Inside a small robot, this part fences in the battery, keeps leads off the tyres and anchors them. Datum: base plate centre, top face; y rearward, mm.
- Battery 56 x 36 x 26, centred at y = -26, on a 1.5 pad. A strap, 12 x 1, runs round its 56 length. In a crash it pushes with 6.5 N.
- Tyres: 42 across, inner faces at x = ±31.5, axle at y = 6, height 6.5.
- Motor brackets along the axle, from x = ±15 outward: 15.6 wide, 13.3 high, with ears 27 wide and 3 high.
- Leads to anchor at x = ±10.75 and 22.5; their slack lies between y = 22 and 42.
- Plate holes, 2.4: (0, 18.5), and (±8.6, -48), shared with the caster's screws from above.
- Circuit board 33 above the plate.
- 300 a year.

One PETG print does all three jobs. It stands upright on the bed as a set of thin walls without a floor.

Guards, 1.2 mm thick and 27 mm high, stand 0.3 mm from the battery's ends and 2 mm from the tyres. Each has a tunnel over its motor bracket, with 0.5 mm of room and sloped corners that shorten the bridge.

The fence is 11 mm high, so it overlaps the raised battery by 9.5 mm, and it steps out by 1 mm to pass the strap. The rear wall is weakest where it arches over the bracket's ears and only 5 mm of height remains. There 6.5 N x 56.6 mm / 12 on a section of 5 x 1.2 mm gives about 26 N/mm², roughly half of what printed PETG stands.

A bulkhead, 1.6 mm thick and 16.5 mm high at y = 20.5, has pairs of slots for cable ties and keeps the slack behind it. A 1.6 mm tab shares the caster's screws, and a boss takes a third screw from below.

CAD program (CadQuery, mm):

```python
"""Tray. Drawn on the base plate's top."""

import cadquery as cq

PLATE_T = 2
CLEARANCE = 12.5  # under the base plate
BASE_TOP = CLEARANCE + PLATE_T
PILOT = 1.6
M2_LOOSE = 2.4
WHEEL_D = 42
AXLE_Y = 6
AXLE_Z = WHEEL_D / 2
N20_X = 35  # the gearbox's face, inside the dished wheel
ENCODER_Z = -26
BRACKET_W = 15.6
BRACKET_L = 20
BRACKET_TOP = 6.8
EAR_T = 3
BRACKET_FLOOR = BASE_TOP - AXLE_Z
CASTER_Y = -48
CUP_BOSS_D = 5.2
CUP_APART = 17.2
PACK = (56, 36, 26)
PACK_Y = -26
PACK_PLAY = 0.3
STRAP_T = 1
TRAY_T, FENCE_H, TRAY_TAB, GUARD_T, GUARD_H, GUARD_REACH = 1.6, 11, 1.6, 1.2, 27, 23.5
BULKHEAD_Y, BULKHEAD_H, TRAY_SCREW_Y = 20.5, 16.5, 18.5  # the leads' slack lies behind the bulkhead
TIE_W = 2.5
TIE_T = 1
TIE_SPAN = 7.6
TIE_Z = 26.5
BATTERY_LEAD_X = 22.5
JST = {"XH": (2.5, 4.9, 5.8, 7, 9.8), "PH": (2, 3.9, 4.5, 6, 8), "ZH": (1.5, 3, 3.5, 4.5, 6)}  # pitch, ends, depth, height, mated height


def pair(x, y):
    return [(x, y), (-x, y)]


MOTOR_LEAD_X = N20_X + ENCODER_Z + JST["ZH"][2] / 2
TIES = [MOTOR_LEAD_X, -MOTOR_LEAD_X, BATTERY_LEAD_X]


def slab(xs, ys, zs):
    """A square feature between two x, two y and two z."""
    (x0, x1), (y0, y1), (z0, z1) = xs, ys, zs
    return cq.Workplane("XY", origin=(x0, y0, z0)).box(x1 - x0, y1 - y0, z1 - z0, centered=False)


front, rear, guard = PACK_Y - PACK[1] / 2 - PACK_PLAY, PACK_Y + PACK[1] / 2 + PACK_PLAY, PACK[0] / 2 + PACK_PLAY
side, nose = guard + STRAP_T, AXLE_Y - GUARD_REACH
arch, roof, ear, inner = BRACKET_W / 2 + 0.5, BRACKET_TOP - BRACKET_FLOOR + 0.5, EAR_T + 0.5, N20_X - BRACKET_L - 0.5

# guard beside each tyre, arched over the motor bracket
tray = (
    cq.Workplane("YZ", origin=(guard, AXLE_Y, 0))
    .polyline([(-GUARD_REACH, 0), (-arch - 3.5, 0), (-arch - 3.5, ear), (-arch, ear + 3.5), (-arch, roof), (4 - arch, roof + 4), (arch - 4, roof + 4),
               (arch, roof), (arch, ear + 3.5), (arch + 3.5, ear), (arch + 3.5, 0), (GUARD_REACH, 0), (GUARD_REACH, GUARD_H - 10),
               (GUARD_REACH - 10, GUARD_H), (10 - GUARD_REACH, GUARD_H), (-GUARD_REACH, GUARD_H - 10)])
    .close()
    .extrude(GUARD_T)
)

# arch over the bracket's ear
ear_arch = (
    cq.Workplane("XZ", origin=(0, rear, 0))
    .polyline([(inner, 0), (guard - 1, 0), (guard - 1, ear), (guard - 3.5, ear + 2.5), (inner + 2.5, ear + 2.5), (inner, ear)])
    .close()
    .extrude(-GUARD_T)
)

tray = (
    tray
    .union(slab((side, side + GUARD_T), (front - TRAY_T, nose + GUARD_T), (0, FENCE_H)))  # the fence passes outside the strap
    .union(slab((guard, side), (nose, nose + GUARD_T), (0, FENCE_H)))
    .union(slab((0, side), (front - TRAY_T, front), (0, FENCE_H)))
    .union(slab((0, guard), (rear, rear + GUARD_T), (0, FENCE_H)))
    .cut(ear_arch)
    .union(slab((0, guard), (BULKHEAD_Y, BULKHEAD_Y + TRAY_T), (0, BULKHEAD_H)))
    .union(slab((0, CUP_APART / 2 + 3), (CASTER_Y - 2.8, front), (0, TRAY_TAB)))  # tab under the caster's screws
)
tray = tray.union(tray.mirror("YZ"))

tray = (
    tray.edges("|X")
    .filter(lambda e: abs(e.Center().z - FENCE_H) < 0.01 and min(abs(e.Center().y - y) for y in (front, rear)) < 0.01)
    .chamfer(0.5)
)

screw = cq.Workplane("XY", origin=(0, TRAY_SCREW_Y, 0))
caster_holes = cq.Workplane("XY").pushPoints(pair(CUP_APART / 2, CASTER_Y)).circle(M2_LOOSE / 2).extrude(TRAY_TAB)
tie_slots = (
    cq.Workplane("XZ", origin=(0, BULKHEAD_Y, TIE_Z - BASE_TOP))
    .pushPoints([(x + dx, 0) for x in TIES for dx, _ in pair((TIE_SPAN + TIE_T) / 2, 0)])
    .rect(TIE_T + 1, TIE_W + 1)
    .extrude(-TRAY_T)
)
tray = (
    tray
    .union(screw.circle(CUP_BOSS_D / 2).extrude(8))
    .cut(screw.circle(PILOT / 2).extrude(8))
    .cut(caster_holes)
    .cut(tie_slots)
)

result = tray
```
